Design the left side of a child's wheelbarrow frame, which links the wheel's axle, the tray, the ground and the left hand. From the ground under the axle, the M8 axle bolt is 75 mm up, and a 16 mm washer's face meets this side 34.5 mm left of centre. The tray rests on it at a level seat (120 back, 50 left, 204 up) and on a wall rising rearward at 40° (365 back, 96 left, 223 up). An M6 screw goes square through each, with at most 18 mm between tray and nut washer. It must stand on the ground behind the load's centre, 206 back. A soft grip, bored 15.3 mm and 60 mm deep, stretches over the rear end, centred 652 back, 148 left and 329 up, nearly level. At the rated load the hand lifts 42 N at the very end; allow 1.5 times that. It stays out in the rain. Yearly need: 60,000.

One bent tube does all four jobs, with no joint between leg and handle. I use 16 x 1.5 mm S235 steel, powder coated: 16 mm stretches the grip by 0.7 mm and fits the 18 mm that the screws allow.

The worst section is at the rear screw hole, 315 mm ahead of the tube's end. There 42 N gives 13.2 Nm on a drilled modulus of 111 mm³, or 119 MPa. At 1.5 times that it is 179 MPa, under the 235 MPa yield.

The front end is pressed flat to 3 mm and pierced 8.5 mm, so the axle bolt clamps solid metal. Seven bends share one 35 mm radius and one die. Straights of about 40 and 25 mm between them seat the two screws. The foot is a single tight turn that touches the ground 314 mm back. Its 4 mm drain hole faces 30° inward, clear of the ground.

CAD program (CadQuery, mm):

```python
"""Left tube."""

from math import atan2, cos, degrees, pi, radians, sin, tan
import cadquery as cq
from cadquery import Vector

WHEEL_D = 150
AXLE_Z = WHEEL_D / 2
FORK_Y = 36
SHEET = 0.8
RIM_L = 538
RIM_X, RIM_Z, RIM_TILT = 162, 295, 5.3
LIP = 9
FLOOR_REAR = 349
FLOOR_Z = 210
BEAD_H = 6
TUBE_D, BEND_R, SPLAY = 16, 35, 10.5  # one radius for all bends
TUBE_WALL, TUBE_CHAMFER = 1.5, 0.3  # the wall bears the screws' squeeze, and twice the rated load beside their holes
EYE_L, EYE_END, EYE_HOLE, EYE_BLEND = 28, 13, 8.5, 1.2 * TUBE_D
EYE_SLIT = 0.1  # where the walls close at the flattened eye, whose tip is square
FORK_L, FORK_ANGLE, ARCH_ANGLE = 108, 65, 26
LEG_X, LEG_ANGLE = 348, 53  # the two limbs meet in one bend at the foot
FOOT_DRAIN, FOOT_DRAIN_ANGLE = 4, 30  # at the bottom of the foot, turned inward so that the ground doesn't shut it
HANDLE_X, HANDLE_Z, HANDLE_ANGLE = 594, 325, 24.7  # the knee is two bends, with a straight for its screw
END_L, END_ANGLE = 88, 4
SCREW_HOLE = 6.6
TUBE_R, EYE_T = TUBE_D / 2, 2 * TUBE_WALL
EYE_W = pi * (TUBE_D - TUBE_WALL) / 2 + TUBE_WALL
RIM = cq.Location(Vector(RIM_X, 0, RIM_Z), Vector(0, 1, 0), RIM_TILT)


def slope(angle):
    """The direction that rises rearward at this angle."""
    return Vector(cos(radians(angle)), 0, sin(radians(angle)))


def meet(a, angle_a, b, angle_b):
    """Where two slopes cross in the side view."""
    return a + slope(angle_a) * ((b - a).cross(slope(angle_b)).y / slope(angle_a).cross(slope(angle_b)).y)


WALL_FOOT = Vector(FLOOR_REAR, 0, FLOOR_Z)
WALL_RISE = Vector(*(RIM * cq.Location(Vector(RIM_L / 2 - LIP, 0, -SHEET))).toTuple()[0]) - WALL_FOOT
WALL_ANGLE = degrees(atan2(WALL_RISE.z, WALL_RISE.x))


def tube_corners(side):
    """Corners of a tube's centre line; side is -1 for the left tube and 1 for the right. Behind the fork it lies in one splayed plane."""
    axle, handle = Vector(0, 0, AXLE_Z), Vector(HANDLE_X, 0, HANDLE_Z)
    tip, fork = axle - slope(FORK_ANGLE) * EYE_END, axle + slope(FORK_ANGLE) * FORK_L
    seat_z, wall_seat = FLOOR_Z - BEAD_H - TUBE_R, WALL_FOOT + slope(WALL_ANGLE - 90) * TUBE_R
    # The foot's bend just touches the ground
    foot = Vector(LEG_X, 0, TUBE_R + BEND_R - BEND_R / tan(radians(45 - LEG_ANGLE / 2)))
    hip = Vector(LEG_X - (seat_z - foot.z) / tan(radians(LEG_ANGLE)) * cos(radians(SPLAY)), 0, seat_z)
    corners = [tip, fork, meet(fork, ARCH_ANGLE, hip, 0), hip, foot, meet(foot, 90, wall_seat, WALL_ANGLE),
               meet(wall_seat, WALL_ANGLE, handle, HANDLE_ANGLE), handle, handle + slope(END_ANGLE) * (END_L * cos(radians(SPLAY)))]
    return [Vector(p.x, side * (FORK_Y + max(p.x - fork.x, 0) * tan(radians(SPLAY))), p.z) for p in corners]


def bend_angle(a, b, c):
    """The turn at the corner b, in radians."""
    return (b - a).getAngle(c - b)


def setback(a, b, c):
    """How far from the corner b its bend begins."""
    return BEND_R * tan(bend_angle(a, b, c) / 2)


def centre_line(points):
    """The straights between these corners, joined by the bends."""
    edges, start = [], points[0]
    for a, b, c in zip(points, points[1:], points[2:]):
        way_in, way_out = (b - a).normalized(), (c - b).normalized()
        bend_start, bend_end = b - way_in * setback(a, b, c), b + way_out * setback(a, b, c)
        middle = b + (way_out - way_in).normalized() * (BEND_R / cos(bend_angle(a, b, c) / 2) - BEND_R)
        edges += [cq.Edge.makeLine(start, bend_start), cq.Edge.makeThreePointArc(bend_start, middle, bend_end)]
        start = bend_end
    edges.append(cq.Edge.makeLine(start, points[-1]))
    return cq.Wire.assembleEdges(edges)


def screw_seats(side):
    """Planes on the tube's axis, z into the tray, midway along the straights under the floor and at the rear wall."""
    p, seats = tube_corners(side), []
    for i, angle in ((2, 0), (5, WALL_ANGLE)):
        way = (p[i + 1] - p[i]).normalized()
        middle = (p[i] + p[i + 1] + way * (setback(*p[i - 1:i + 2]) - setback(*p[i:i + 3]))) * 0.5
        seats.append(cq.Plane(origin=middle, xDir=way, normal=slope(angle + 90)))
    return seats


def foot_drain(side):
    """A plane on the tube's axis at the bottom of the foot, z out through the drain hole."""
    foot = tube_corners(side)[4]
    ahead = Vector(-cos(radians(SPLAY)), -side * sin(radians(SPLAY)), 0)
    lowest = Vector(foot.x, foot.y, TUBE_R) + ahead * BEND_R
    down, turn = Vector(0, 0, -1), radians(side * FOOT_DRAIN_ANGLE)
    return cq.Plane(origin=lowest, xDir=ahead, normal=down * cos(turn) + ahead.cross(down) * sin(turn))


def eye_blend(eye, wall):
    """The passage from the flattened eye to the round tube, this far inside its surface."""
    x, r = (EYE_W - EYE_T) / 2, EYE_T / 2 - wall
    return (
        cq.Workplane(eye)
        .workplane(offset=EYE_L)
        .moveTo(-x, -r)
        .lineTo(x, -r)
        .threePointArc((x + r, 0), (x, r))
        .lineTo(-x, r)
        .threePointArc((-x - r, 0), (-x, -r))
        .close()
        .workplane(offset=EYE_BLEND)
        .circle(TUBE_R - wall)
        .loft()
    )


side = -1

tip, fork, *rest = tube_corners(side)
eye = cq.Plane(origin=tip, xDir=slope(FORK_ANGLE - 90), normal=slope(FORK_ANGLE))
round_again = tip + slope(FORK_ANGLE) * (EYE_L + EYE_BLEND)

tube = (
    cq.Workplane(eye)
    .workplane(offset=EYE_L + EYE_BLEND)
    .circle(TUBE_R)
    .circle(TUBE_R - TUBE_WALL)
    .sweep(centre_line([round_again, fork, *rest]))
    .faces(">X")
    .wires(cq.selectors.LengthNthSelector(-1))
    .edges()
    .chamfer(TUBE_CHAMFER)
)

flat_eye = (
    cq.Workplane(eye)
    .slot2D(EYE_W, EYE_T)
    .extrude(EYE_L)
    .faces("<Z")
    .edges()
    .chamfer(TUBE_CHAMFER)
)
tube = tube.union(flat_eye).union(eye_blend(eye, 0)).cut(eye_blend(eye, TUBE_WALL - EYE_SLIT / 2))

tube = tube.cut(
    cq.Workplane("XZ", origin=(0, tip.y, AXLE_Z)).circle(EYE_HOLE / 2).extrude(EYE_T, both=True)
)
tube = tube.cut(cq.Workplane(foot_drain(side)).circle(FOOT_DRAIN / 2).extrude(TUBE_D))
for seat in screw_seats(side):
    tube = tube.cut(cq.Workplane(seat).circle(SCREW_HOLE / 2).extrude(TUBE_D / 2 + 1, both=True))

result = tube
```
